A valve body with a machined flat foot has to stand at the right height in a test fixture, and slide easily to its stop.

Datum: the fixture's middle (x), the line of the test ports (y, to the rear) and the fixture's base.
- The ports must lie 62 mm above the base; the body's foot is 44 below them.
- In place, the body reaches from y = -9 to 21 and is 96 long. It is set down in front and pushed back over pins 12 mm long.
- An upright plate stands at y = 21. A sensor starts at x = 25 on the right.
- The base has M4 threads, 9 deep, at (0, -25.5) and (0, 8.5).
- The foot must not be scratched. A clamp presses on the body with up to 344 N; the body weighs 1 kg.

20 a year, in a shop with oil and chips.

Acetal slides well, doesn't mark a machined foot and isn't harmed by oil. A block milled from it needs no coating.

The height follows from the ports: 62 - 44 = 18 mm. The block is 46 mm wide, which leaves 2 mm to the sensor. It is 58 mm deep, from 0.5 mm before the upright plate to 28.5 mm in front of the clamped body. The body comes 12 mm forward to clear the pins, so its whole depth rests on the seat before it is pushed home.

The clamp's 344 N spread over about 46 x 29.5 mm, which is 0.25 MPa. The block gives by less than 0.01 mm, so the ports stay in line.

Two M4 screws hold it. Their heads sink 9 mm deep, 5 below the surface, where the body can't touch them. The upright corners are rounded 3 mm.

The part in CadQuery (millimetres):

```python
"""Seat."""

import cadquery as cq

SIDES = (-1, 1)
CLEAR = {3: 3.4, 4: 4.5, 5: 5.5, 6: 6.6, 8: 9, 10: 11}
COUNTERBORE = {3: 6.5, 4: 8, 5: 9.5, 6: 11, 8: 14}
PART_Y = (-9, 21)
PART_FOOT = 44
FIX_T = 16
SEAL_Z = 78
NEST_Y = PART_Y[1]
SEAT, SEAT_SCREW, SEAT_GRIP = (46, 58, SEAL_Z - PART_FOOT - FIX_T), 17, 9
SEAT_Y = NEST_Y - 0.5 - SEAT[1] / 2

SEAT_SCREWS = [(0, SEAT_Y + s * SEAT_SCREW) for s in SIDES]

seat = (
    cq.Workplane("XY", origin=(0, SEAT_Y, 0))
    .box(*SEAT, centered=(True, True, False))
    .edges("|Z")
    .fillet(3)
    .faces(">Z")
    .workplane(origin=(0, 0, 0))
    .pushPoints(SEAT_SCREWS)
    .cboreHole(CLEAR[4], COUNTERBORE[4], SEAT[2] - SEAT_GRIP)
)

result = seat
```
